This covers the front and roof of the line's left module, with no visible joint between them. Datum: x from the frame's left face, y from the line's front, z from the floor.

The frame's roof ties top out at 1,848.5 and its lower front tie has its underside at 110. A green edge band lies against the frame's left face, at x 0. The next cabinet's sheets start at x 1,354.5, and a rear cover at y 3,268.5. Between y 960 and 2,721.5 the roof borders an open aisle. There its edge must turn down 70, to a face at x 1,380, with the neighbours' outside radius of 30.

Screws enter the lower tie at x 250 and 1,100, y 52, and the rear tie at the same x, y 3,257. Feet 44 x 50 stand at x 64 and 1,280, y 52. Two vents need 16 x 180 openings at x 760 and 1,155, y 2,970. Separate ribs stiffen the roof. Ten a year.

With no joint allowed, front and roof become one sheet of 1.5 mm steel, laser cut, folded and coated. The blank is about 5.1 m long and the part weighs some 89 kg, 7 of them in the tubes behind the front, which is the price of the clean front.

The front is 1.35 m wide and 1.74 m high, with two free upright edges. Reckoned as a strip held fast at top and foot, the bare sheet bends in some 35 under a push of 100 N. So three upright steel tubes of 25 x 25 x 2 stand behind it at x 20, 673 and 1,325, from z 160 to 1,800. One tube alone, reckoned as hinged at top and foot, bends in 100 x 1,740³ / (48 x 210,000 x 16,300), or some 3. Between the tubes the sheet still gives a few more. They are zinc plated, and glued on after coating, as welds would mark the front and the oven would spoil the glue. The frame stands 32 behind the front, which leaves 5.5 behind the tubes.

The front top edge is rolled to R30 outside, as is the rim that drops 70 into the aisle. The rim stops 2 short of the aisle's limits at each end. Outside the aisle the sheet ends at x 1,345.5, which leaves 9 to the next cabinet.

At the foot a flange folds back to y 68 under the lower tie, where two screws hold it out of sight. It has notches 52 wide round the feet. At the rear the roof ends at y 3,267.5, so a 1 mm seam remains over the tie, with two screws beside it. The vent openings are cut with the blank.

The part in build123d (millimetres):

```python
"""End hood."""

from typing import NamedTuple
from build123d import *

X, Y, Z = Vector(1, 0, 0), Vector(0, 1, 0), Vector(0, 0, 1)
ON = (Align.CENTER, Align.CENTER, Align.MIN)
CUT = Mode.SUBTRACT
TAPPING = 4.8
CLEARANCE = {3: 3.4, 4: 4.5, TAPPING: 5.5, 5: 5.5, 6: 6.6, 8: 9, 10: 11}
COUNTERBORE = {3: 6.5, 4: 8, TAPPING: 11, 5: 10, 6: 11, 8: 15, 10: 18}


class Screws(NamedTuple):
    """A set of like screws: thread, length, what lies between head and thread, where the shanks point, and where the heads bear."""

    size: float
    length: float
    grip: float
    way: Vector
    seats: list

    def moved(self, place):
        return self._replace(way=turned(place, self.way), seats=[carried(place, seat) for seat in self.seats])

    def only(self, *which):
        return self._replace(seats=[self.seats[k] for k in which])


def carried(place, point):
    return (place * Pos(*point)).position


def turned(place, way):
    return carried(place, way) - place.position


BAY_D = 960
BAY_H = 1850
LINE_W, STORE_D = 3320, 600
SKIN = 1.5
ROLL = 30
LONG_BEND = 4.5
RIM_H = 70
TUBE = 40
FRAME_X, FRAME_Y = 6, 32  # how far the frame stays inside the module's right end and the line's front
SKIN_X = FRAME_X - SKIN
BASE_Z = 110
SKIRT_Z = BASE_Z - SKIN
AISLE_Y = BAY_D - 2 * SKIN  # the face of the next cabinet's frame toward the aisle
POST_Y = (FRAME_Y + TUBE / 2, AISLE_Y - TUBE / 2)
INNER_X = FRAME_X + TUBE
END_L = 1350
ROOF_VENTS = [(END_L - x, 2970, BAY_H) for x in (590, 195)]
VENT_HOLE = (16, 180)
FRONT_RIB_X, FRONT_RIB_Z = (20, 673, 1325), (160, 1800)
FRONT_RIB, FRONT_RIB_WALL = 25, 2  # steel tubes, glued behind the front after coating
SHEET_SCREW = Screws(TAPPING, 13, SKIN, -Z, [])


def block(x0, x1, y0, y1, z0, z1, mode=Mode.ADD):
    with Locations((x0, y0, z0)):
        Box(x1 - x0, y1 - y0, z1 - z0, align=Align.MIN, mode=mode)


def rods(d, starts, way, length, mode=Mode.ADD):
    with Locations(*[Plane(start, z_dir=way) for start in starts]):
        Cylinder(d / 2, length, align=ON, mode=mode)


def holes(d, starts, way, depth):
    rods(d, starts, way, depth, CUT)


def clear(screws, sunk=0):
    """Clearance holes, with a counterbore or an access hole that reaches so far behind the heads."""
    holes(CLEARANCE[screws.size], screws.seats, screws.way, screws.grip)
    if sunk:
        holes(COUNTERBORE[screws.size], screws.seats, -screws.way, sunk)


def fold(plane, path, t=SKIN, rolls=None, radius=None):
    """The section of a folded sheet that lies left of the path. The inside radius is one thickness if none is given; rolls gives a corner another outside radius."""
    path = [Vector(*point) for point in path]
    lefts = [Z.cross((b - a).normalized()) for a, b in zip(path, path[1:])]
    mitres = [lefts[0], *[(a + b) / (1 + a.dot(b)) for a, b in zip(lefts, lefts[1:])], lefts[-1]]
    other = [point + mitre * t for point, mitre in zip(path, mitres)]
    with BuildSketch(plane) as section:
        Polygon(*[(p.X, p.Y) for p in path + other[::-1]], align=None)
        for k in range(1, len(path) - 1):
            outer = (rolls or {}).get(k, (radius or t) + t)
            outside, inside = (path[k], other[k]) if lefts[k - 1].cross(lefts[k]).Z > 0 else (other[k], path[k])
            fillet(section.vertices().sort_by_distance(inside)[0], outer - t)
            fillet(section.vertices().sort_by_distance(outside)[0], outer)
    return section.sketch


def at_x(x):
    return Plane.YZ.offset(x)


def at_y(y):
    return Plane.XZ.offset(-y)


END_Y = (POST_Y[0], LINE_W - POST_Y[0])
SEAM_GAP, SEAM_SCREW_Y = 1, 11  # an end module's two hoods meet over its rear tie


def end_feet_x(length):
    return (TUBE + 24, length - INNER_X - 24) if length == END_L else (length - 100,)


def skirt_screws(length):
    return SHEET_SCREW._replace(way=Z, seats=[(x, END_Y[0], SKIRT_Z) for x in ((250, length - 250) if length == END_L else (TUBE + 30,))])


def seam_screws(length, *ys):
    return SHEET_SCREW._replace(seats=[(x, y, BAY_H) for x, _, _ in skirt_screws(length).seats for y in ys])


def end_hood(length, seam, aisle=None):
    """A side wall with its rolled edge, and the roof as far as the seam; a roof that borders the aisle rolls down into it."""
    path = [(seam - SEAM_GAP / 2, BAY_H), (0, BAY_H), (0, SKIRT_Z), (FRAME_Y + TUBE - 4, SKIRT_Z)]
    extrude(fold(at_x(0), path, rolls={1: ROLL}, radius=LONG_BEND), length - SKIN_X, dir=X)
    if aisle:
        rim = [(length + ROLL, BAY_H - RIM_H), (length + ROLL, BAY_H), (length - ROLL, BAY_H)]
        extrude(fold(at_y(aisle[0] + 2), rim, rolls={1: ROLL}), aisle[1] - aisle[0] - 4, dir=Y)
    for x in end_feet_x(length):
        block(x - 26, x + 26, POST_Y[0] - 29, FRAME_Y + TUBE, SKIRT_Z, BASE_Z, CUT)
    clear(skirt_screws(length))
    clear(seam_screws(length, seam - SEAM_SCREW_Y))


with BuildPart() as cover:
    end_hood(END_L, END_Y[1], (BAY_D, LINE_W - STORE_D + SKIN))
    with Locations(*ROOF_VENTS):
        Box(*VENT_HOLE, 2 * SKIN, mode=CUT)
    for x in FRONT_RIB_X:  # drawn with sharp corners, and without the glue's thickness
        half, back, wall = FRONT_RIB / 2, SKIN + FRONT_RIB, FRONT_RIB_WALL
        block(x - half, x + half, SKIN, back, *FRONT_RIB_Z)
        block(x - half + wall, x + half - wall, SKIN + wall, back - wall, *FRONT_RIB_Z, CUT)

result = cover.part
```
